Needed: a heated seat that brings a culture vessel to 37 °C on a laboratory deck.

- Takes a microplate (127.76 x 85.48 mm), or a T75 flask lying flat: body 125 x 85 x 40, with a 30 mm cap on its middle axis beyond one short end.
- A robot hand sets the vessel down, so it must find its place by itself.
- Heater: a 40 W cartridge with a PT1000 sensor and a thermal fuse inside it, 7.96 mm across and 60 long, put in from the front and replaceable.
- Stands on four distance sleeves, 10 mm across, on a 140 x 60 mm pattern. M5 screws come up from below and reach 11 mm into it.
- From 22 to 37 °C in under 15 minutes.
- Even heat; wiped with alcohol.
- Ten a year.

Even heat from a single cartridge calls for a solid aluminium block. I mill it from 6061 plate, 160 x 112 x 26, from both sides.

The top pocket is 128.26 x 85.98, 0.5 mm over the microplate, and 4 deep. A 1.5 mm bevel leads the vessel in. Round reliefs at the corners let a square-cornered plate seat although the cutter is round. The flask's cap hangs 5 mm above the pocket floor, so it clears the rim by 1 mm.

The heater bore is 8 mm, 62 deep, with its axis 11 above the underside; 7 mm of metal remain between it and the pocket. An M6 thread from below meets the bore for a clamping screw.

The block weighs about 1.1 kg, so 15 K takes 1.1 x 896 x 15 / 40 = 370 s before losses. Four M5 threads, 15 deep, match the sleeves.

The part in FreeCAD (millimetres):

```python
"""Warming block."""

import math

import FreeCAD as App
import Part
from FreeCAD import Vector

PLATE_FOOTPRINT, NEST_PLAY, POCKET_DEPTH, POCKET_RELIEF = (127.76, 85.48), 0.5, 4, 14  # ANSI/SLAS 1-2004
POCKET_LEAD_IN = 1.5
WARMER, WARMER_SCREWS, HEATER = (160, 112, 26), (140, 60), (8, 60)
HEATER_Z, HEATER_SCREW_Y = 11, -30


def grid(xs, ys):
    return [(x, y) for x in xs for y in ys]


def square(along, across=None, x=0, y=0):
    """The four corners of a hole pattern about (x, y)."""
    across = across or along
    return grid((x - along / 2, x + along / 2), (y - across / 2, y + across / 2))


def holes(part, points, d, depth, into=Vector(0, 0, 1)):
    """Holes in the part, from the face that the points lie on."""
    return part.cut([Part.makeCylinder(d / 2, depth, Vector(*p), into) for p in points])


def bevel_mouth(part, size):
    """Leads into the largest opening of the top face."""
    face = max(part.Faces, key=lambda f: f.CenterOfMass.z)
    openings = [w for w in face.Wires if not w.isSame(face.OuterWire)]
    return part.makeChamfer(size, max(openings, key=lambda w: w.Length).Edges)


def plate_pocket(part, top):
    """Takes a microplate, or a flask that lies flat; its corners are relieved."""
    long, wide = (side + NEST_PLAY for side in PLATE_FOOTPRINT)
    x, y = long / 2, wide / 2
    relief, blend = POCKET_RELIEF / 2, 2 * POCKET_LEAD_IN

    # Each relief is an arc about (relief_x, y), blended into the long side by an arc about (blend_x, y + blend)
    relief_x = x - relief
    angle = math.asin(blend / (relief + blend))
    blend_x = relief_x - (relief + blend) * math.cos(angle)
    meet = (relief_x - relief * math.cos(angle), y + relief * math.sin(angle))
    middle = (angle + math.pi / 2) / 2
    blend_middle = (blend_x + blend * math.cos(middle), y + blend - blend * math.sin(middle))

    # Five points to a corner, counterclockwise from the right end of the upper side
    corner = [(x, y), (relief_x, y + relief), meet, blend_middle, (blend_x, y)]
    upper = corner + [(-px, py) for px, py in reversed(corner)]
    outline = [Vector(px, py, top) for px, py in upper + [(-px, -py) for px, py in upper]]

    edges = []
    for i in range(0, len(outline), 5):
        a, b, c, d, e = outline[i:i + 5]
        edges.append(Part.Arc(a, b, c).toShape())
        edges.append(Part.Arc(c, d, e).toShape())
        edges.append(Part.makeLine(e, outline[(i + 5) % len(outline)]))

    pocket = Part.Face(Part.Wire(edges))
    part = part.cut(pocket.extrude(Vector(0, 0, -POCKET_DEPTH)))
    return bevel_mouth(part, POCKET_LEAD_IN)


warmer = Part.makeBox(*WARMER, Vector(-WARMER[0] / 2, -WARMER[1] / 2, 0))
warmer = warmer.makeFillet(8, [e for e in warmer.Edges if abs(e.Length - WARMER[2]) < 1e-6])
warmer = plate_pocket(warmer, WARMER[2])
warmer = holes(warmer, square(*WARMER_SCREWS), 5, 15)
warmer = holes(warmer, [(0, -WARMER[1] / 2, HEATER_Z)], HEATER[0], HEATER[1] + 2, Vector(0, 1, 0))
warmer = holes(warmer, [(0, HEATER_SCREW_Y)], 6, HEATER_Z)

result = warmer
Part.show(result)
```
